A small servo has a metal bottom cover, with live wires and solder joints just above it. A pad must keep the two apart.
- It lies on the floor of the cover's pocket, 35.8 x 15.8 mm, whose corners are cut off by 4.5 mm at 45 degrees and rounded by 2.7 mm.
- The wires come within about 1 mm of that floor; leave at least 0.5 mm free.
- Voltage: 8.4 V at most. The wires may rub on the pad as the car shakes.
- Grease may reach it, and the inside gets warm.
- It must stay in place when the cover is taken off, and be fitted by hand in one movement.
- 10,000 a year.

At 8.4 V almost any film insulates; what counts is that a wire end or solder point doesn't rub through. Polyester film 0.25 mm thick is tough enough to handle flat and leaves about 0.75 mm under the wires.

It is bought self-adhesive and cut on a steel-rule die, which gives the whole outline in one stroke. The adhesive holds it when the cover comes off, so it needs no holes or clips.

The outline follows the pocket with 0.3 mm to spare all round: 35.2 x 15.2 mm, with corners cut by 4.4 mm and rounded by 2.4 mm. The gap lets a hand drop it in without the edge riding up the wall. The shape is the same after half a turn, so it can't go in the wrong way round.

CAD program (CadQuery, mm):

```python
"""Insulating pad."""

import math
import cadquery as cq

ROOM_L, ROOM_W, ROOM_CORNER, ROOM_R = 37.4, 17.4, 5, 3.5
LIP_W = 0.8
PAD_T, PAD_GAP = 0.25, 0.3  # insulating film


def room_outline(inset=0):
    """The hollow inside the servo's case in plan, drawn in by inset; an inset of LIP_W gives the cover's pocket. The corners are cut off to leave metal round the case screws."""
    return (
        cq.Sketch()
        .rect(ROOM_L - 2 * inset, ROOM_W - 2 * inset)
        .vertices()
        .chamfer(ROOM_CORNER - inset * (2 - math.sqrt(2)))
        .reset()
        .vertices()
        .fillet(ROOM_R - inset)
        .reset()
    )


pad = cq.Workplane("XY").placeSketch(room_outline(LIP_W + PAD_GAP)).extrude(PAD_T)

result = pad
```
